- Stiffens a gantry upright: a steel plate 200 wide and 15 thick that would bend sideways alone. A pair of webs stands on the plate's outer face, their outer faces 200 apart.
- Datum: that outer face (x = 0) and the drive shaft's axis (z = 0). A cap plate lies on top at z = 261.
- Between the pair turns a belt pulley, 176 across with its belt, on the shaft's axis.
- A motor cover screws on from outside with M5 at x = 125, z = -25, 110 and 240. Its inner wall is at x = 136.
- A bottom guard with its own M5 nuts lies inside the pair: x = 20 and 100, z = -50.
- One web of each pair passes a 4 mm sensor lead at (85, -29).
- Load: 1,000 N sideways, 460 above the datum. 160 a year.

Alone, the 15 mm plate would bend 1,000 x 321³ / (3 x 210,000 x 56,250) = 0.9 mm over the height of the web, before the load's extra height is counted. Two webs standing 135 mm out from it raise its second moment from 0.056 to about 10 million mm⁴, and the bending all but vanishes.

The pulley limits thickness. With outer faces 200 apart, 8 mm plate leaves about 4 mm beside the belt; 10 mm would leave 2.

Each web is a plain S235 rectangle, 135 x 321, laser cut and welded to plate and cap. It ends 1 mm short of the cover's inner wall.

The cover's three holes are tapped M5 after welding. The guard's two are 5.5 clearance holes, since it brings its own nuts.

All webs get the 10 mm lead hole, though only half use it. One drawing then serves every position.

The part in CadQuery (millimetres):

```python
"""Column web."""

import cadquery as cq

CLEAR = {4: 4.5, 5: 5.5, 6: 6.6, 8: 9, 10: 11, 12: 13.5}  # clearance holes
GROUND = 0.5
PINION_Z = 695
BEAM_Z = 985
PLATE_T = 15
COLUMN_W = 135
WEB_T = 8
FACED_T = PLATE_T - GROUND
COLUMN_TOP = BEAM_Z - 2 * FACED_T - PINION_Z
WEB_BOTTOM = -60
X_SWITCH = (-130, -29)
WEB_WAY = (85, X_SWITCH[1])
COWL_SCREWS, SKIRT_SCREWS = [(125, z) for z in (-25, 110, 240)], [(20, -50), (100, -50)]
GROMMETS = {"Web grommet": (10, WEB_T)}  # hole, wall

result = (
    cq.Workplane("XZ", origin=(0, -WEB_T / 2, 0))
    .moveTo(0, WEB_BOTTOM)
    .rect(COLUMN_W, COLUMN_TOP - WEB_BOTTOM, centered=False)
    .extrude(-WEB_T)
    .pushPoints(COWL_SCREWS)
    .hole(5, WEB_T)
    .pushPoints(SKIRT_SCREWS)
    .hole(CLEAR[5], WEB_T)
    .pushPoints([WEB_WAY])
    .hole(*GROMMETS["Web grommet"])  # the switch's lead
)
```
